During launch a lander's clamp holds a small rover by one head, then lets go. Positions are from the head's axis and the floor it stands on.

- Clamp: grips a round head 33 mm across, its top at 12.5 mm, with six fore-and-aft grooves at 5 mm pitch, 0.8 mm deep and of 3 mm radius.
- Seat: a round recess in an aluminium bracket, 43.2 mm across and 3.5 mm deep, with M2.5 threads 19 mm to the left and right.
- Two M4 screws come up through the floor, 7.5 mm to each side and 7 mm behind the axis; they reach 6.5 mm above it.
- Load: 500 N in any direction, and 55 N m.
- Crews handle it with bare hands.
- Three a year.

The clamp's load must go straight into the structure below, so the two M4 screws do the main work. They bite over 6.5 mm, more than one and a half diameters. Aluminium 7075-T6 gives strong threads at low weight.

The holes need care, because each lies right under a groove. Full thread ends at 7.7 mm, and the drill's point stops 0.9 mm short of the groove's floor, so the top stays closed.

Round the head runs a foot 43 mm across and 2 mm thick. It centres the piece in the recess with 0.2 mm play, and its 5 mm ledge just takes the heads of the two M2.5 screws. These hold the head on its bracket before the M4 screws go in.

The body is turned, then drilled, tapped and ball-milled for the grooves. A 0.3 mm chamfer and tumbling take off the sharp edges.

CAD program (FreeCAD, mm):

```python
"""Release boss."""

import FreeCAD as App
import Part
from FreeCAD import Vector

PITCH = {2: 0.4, 2.5: 0.45, 3: 0.5, 4: 0.7}
TAP_DRILL = {2: 1.6, 2.5: 2.05, 3: 2.5, 4: 3.3}
CLEAR = {2: 2.4, 2.5: 2.9, 3: 3.4, 4: 4.5}
POINT = 0.3  # a drill's point, in diameters
EDGE_BREAK = 0.3  # chamfer round the head's top, which a hand meets
BRACKET_FLOOR = 3.5
RING_BORE = 43.2
BOSS_D, BOSS_TOP, BOSS_FLANGE, BOSS_SCREW_R = 33, 16, 2, 19
HOLD_X, HOLD_Y, BOSS_TAP = 7.5, 7, 7.7  # two screws tie the boss through the bracket to the structure below
GROOVES, GROOVE_PITCH, GROOVE_R, GROOVE_DEEP = 6, 5, 3, 0.8

HOLD_AT = [(s * HOLD_X, HOLD_Y) for s in (1, -1)]


def blind_tap(size, depth):
    """A tapped blind hole from z = 0 upward, with the drilled hole and its point beyond."""
    drill, floor = TAP_DRILL[size], depth + 3 * PITCH[size]
    thread = Part.makeCylinder(size / 2, depth)
    bore = Part.makeCylinder(drill / 2, floor)
    point = Part.makeCone(drill / 2, 0, POINT * drill, Vector(0, 0, floor))
    return thread.multiFuse([bore, point]).removeSplitter()


height, flange = BOSS_TOP - BRACKET_FLOOR, RING_BORE - 0.2
boss = Part.makeCylinder(flange / 2, BOSS_FLANGE).fuse(Part.makeCylinder(BOSS_D / 2, height)).removeSplitter()
boss = boss.makeChamfer(EDGE_BREAK, [e for e in boss.Edges if e.CenterOfMass.z > height - 0.01])

cuts = []
for k in range(GROOVES):
    x = (k - (GROOVES - 1) / 2) * GROOVE_PITCH
    start = Vector(x, -BOSS_D, height + GROOVE_R - GROOVE_DEEP)
    cuts.append(Part.makeCylinder(GROOVE_R, 2 * BOSS_D, start, Vector(0, 1, 0)))
for s in (1, -1):
    cuts.append(Part.makeCylinder(CLEAR[2.5] / 2, BOSS_FLANGE, Vector(s * BOSS_SCREW_R, 0, 0)))
for x, y in HOLD_AT:
    cuts.append(blind_tap(4, BOSS_TAP).translated(Vector(x, y, 0)))

result = boss.cut(cuts).removeSplitter()
Part.show(result)
```
